Design the arm that steers a 1/18 scale car. It turns with the servo in normal use, and on a hard knock climbs its hub against a spring. Datum: the turning axis, at the arm's flat underside.
- Ball on the car's bell crank: 5 mm, centre 14.5 mm out and about 2 mm up. It shifts 1.5 mm each way along the arm, entering from below, and shouldn't climb out at the top. Side force 13.5 N.
- Hub: 6.4 mm sleeve, and an 8.6 mm cam with two opposite notches in line with the arm. Their flanks are helices of 21 mm lead, lowest at z -2.5. Round the cam stands a 10 mm rim, its top cut to a V as seen along the arm: the flanks rise at 30 degrees from where they would meet at z -3.2, and the bottom is rounded to a 4.8 mm radius.
- Spring: 9.7 mm outside, 1 mm wire, seated at z 0.8, pressing with 29 to 43 N.
- Lift 1.75 mm, ended by a 7.2 mm boss at z 2.55. The cap's rim is at z 6.2.

Ramps, spring seat and ball slot all have to stay in line, so they are moulded as one piece in glass-filled nylon.

A ring 11.9 mm across and 3.9 high surrounds the spring in a 10.1 mm well. The well's floor is at 0.8 mm, and its inner edge overlaps the 7.2 mm boss by about 0.3 mm all round, which ends the lift. At full lift the ring's top is still 0.55 mm below the cap's rim. Underneath, two ridges fill the hub's notches, and a 6.6 mm bore turns freely on the sleeve.

The slot is 5.2 mm wide at its narrow end and lets the ball's centre travel 1.7 mm each way. Two small lips near the top narrow it to 4.8, so the ball can't pass through.

A 2.8 mm web joins ring and slot. A window takes out the lump of plastic between them; the two sides that remain see only a few MPa from the 13.5 N.

The part in CadQuery (millimetres):

```python
"""Saver arm. Origin: on the axis, level with the flat underside. The arm points along +Y."""

import math
import cadquery as cq

DRAFT = 0.5


def tan(angle):
    return math.tan(math.radians(angle))


def sin(angle):
    return math.sin(math.radians(angle))


def cos(angle):
    return math.cos(math.radians(angle))


END_PLAY = 0.05
MOULD_PLAY = 0.2
HUB_D = 10
VEE_Z = 29.5
VEE_ANGLE = 30
VEE_R = 4.8
RAMP_D, RAMP_Z, RAMP_LEAD, RAMP_PLAY = 8.6, 30.1, 21, 0.3  # the cam's helical ramps, 41 degrees steep at their middle
SLEEVE_D = 6.4
ARM_Z, ARM_H, RING_D, RING_CHAMFER, WEB_H, WEB_R = 32.6, 3.9, 11.9, 0.5, 2.8, 0.3
WELL_D, WELL_FLOOR, ARM_BORE = 10.1, 0.8, SLEEVE_D + MOULD_PLAY
SLOT_Y, SLOT_RUN, SLOT_W, BOSS_W, BOSS_CHAMFER = 14.5, 3.4, 5.2, 8.8, 1
WINDOW_Y, WINDOW_L, WINDOW_W = 7.15, 5, 2.3
BALL_LIP_L, BALL_LIP_W, BALL_LIP_H, BALL_LIP_IN, BALL_LIP_UP = 3.2, 1.2, 0.6, 0.2, 0.1


def polar(radius, angle):
    return radius * cos(angle), radius * sin(angle)


def cone(diameter, z, height, down=False):
    """A round body on the axis: diameter at z, narrowing with the draft over its height."""
    return cq.Workplane(
        obj=cq.Solid.makeCone(
            diameter / 2,
            diameter / 2 - height * tan(DRAFT),
            height,
            cq.Vector(0, 0, z),
            cq.Vector(0, 0, -1 if down else 1),
        )
    )


def vee_outline(top):
    """What lies above the V between hub and arm, seen along the arm; the V's apex is the origin."""
    run, rise = VEE_R * sin(VEE_ANGLE), VEE_R * sin(VEE_ANGLE) * tan(VEE_ANGLE)
    reach = HUB_D / 2 + 0.2
    return (
        cq.Workplane("XZ")
        .moveTo(-run, rise)
        .threePointArc((0, VEE_R / cos(VEE_ANGLE) - VEE_R), (run, rise))
        .lineTo(reach, reach * tan(VEE_ANGLE))
        .lineTo(reach, top)
        .lineTo(-reach, top)
        .lineTo(-reach, reach * tan(VEE_ANGLE))
        .close()
    )


def ramps(diameter, floor, height):
    """The saver's cam: a drum with two notches along Y, whose flanks are helices. Their apex is at floor, and the drum rises height above it."""
    drum = cone(diameter, floor + END_PLAY, height - END_PLAY)
    for middle in (90, 270):
        sections = []
        for step in range(6):
            rise = END_PLAY / 2 + step * height / 5
            spread = 360 * rise / RAMP_LEAD
            corners = [
                polar(diameter / 4, middle - spread),
                polar(diameter, middle - spread),
                polar(diameter, middle + spread),
                polar(diameter / 4, middle + spread),
            ]
            sections.append(cq.Wire.makePolygon([cq.Vector(x, y, floor + rise) for x, y in corners], close=True))
        drum = drum.cut(cq.Workplane(obj=cq.Solid.makeLoft(sections)))
    return drum


tip_y = SLOT_Y + SLOT_RUN / 2
lean = math.degrees(math.asin((RING_D - BOSS_W) / 2 / tip_y))
apex = VEE_Z - ARM_Z
inset = 0.05

# Ring round the spring, boss round the slot, and the web between them, with a cove at the ring
arm = cone(RING_D, 0, ARM_H).faces(">Z").edges().chamfer(RING_CHAMFER)
boss = (
    cq.Workplane("XY", origin=(0, SLOT_Y, 0))
    .slot2D(SLOT_RUN + BOSS_W, BOSS_W, 90)
    .extrude(ARM_H, taper=DRAFT)
    .faces(">Z")
    .edges()
    .chamfer(BOSS_CHAMFER)
)
ring, tip = RING_D / 2 - inset, BOSS_W / 2 - inset
web = (
    cq.Workplane("XY")
    .polyline([
        (ring * cos(lean), ring * sin(lean)),
        (tip * cos(lean), tip_y + tip * sin(lean)),
        (-tip * cos(lean), tip_y + tip * sin(lean)),
        (-ring * cos(lean), ring * sin(lean)),
    ])
    .close()
    .extrude(WEB_H, taper=DRAFT)
    .faces(">Z")
    .edges("<X or >X")
    .fillet(WEB_R)
)
arm = (
    arm.union(boss)
    .union(web)
    .edges(cq.selectors.NearestToPointSelector((0, RING_D / 2, WEB_H)))
    .fillet(WEB_R)
)
window = (
    cq.Workplane("YX", origin=(0, WINDOW_Y, ARM_H))
    .slot2D(WINDOW_L, WINDOW_W, 90)
    .extrude(ARM_H, taper=DRAFT)
)
arm = arm.cut(window)

# Slot for the bell crank's ball, with a lip on each side that keeps it in
slot_w = SLOT_W + 2 * ARM_H * tan(DRAFT)
slot = (
    cq.Workplane("XY", origin=(0, SLOT_Y, 0))
    .slot2D(SLOT_RUN + slot_w, slot_w, 90)
    .extrude(ARM_H, taper=DRAFT)
)
edge, back = SLOT_W / 2 - BALL_LIP_IN, SLOT_W / 2 - BALL_LIP_IN + BALL_LIP_W
lip = (
    cq.Workplane("XZ", origin=(0, SLOT_Y, 0))
    .polyline([
        (edge, ARM_H - BALL_LIP_H),
        (back, ARM_H - BALL_LIP_H),
        (back, ARM_H + BALL_LIP_UP),
        (SLOT_W / 2, ARM_H + BALL_LIP_UP),
        (edge, ARM_H - BALL_LIP_UP),
    ])
    .close()
    .extrude(BALL_LIP_L / 2, both=True)
)
arm = arm.cut(slot).union(lip).union(lip.mirror("YZ"))

# V under the ring; its inner part is cut to the hub's ramps
vee = (
    cone(HUB_D, 0, -apex, down=True)
    .intersect(vee_outline(1 - apex).extrude(HUB_D, both=True).translate((0, 0, apex)))
    .cut(ramps(RAMP_D + RAMP_PLAY, RAMP_Z - ARM_Z, ARM_Z - RAMP_Z))
)
arm = arm.union(vee)

# Well of the spring, and bore for the hub's sleeve
arm = arm.cut(cone(WELL_D, ARM_H, ARM_H - WELL_FLOOR, down=True))
arm = arm.cut(cone(ARM_BORE, apex, WELL_FLOOR - apex))

result = arm
```
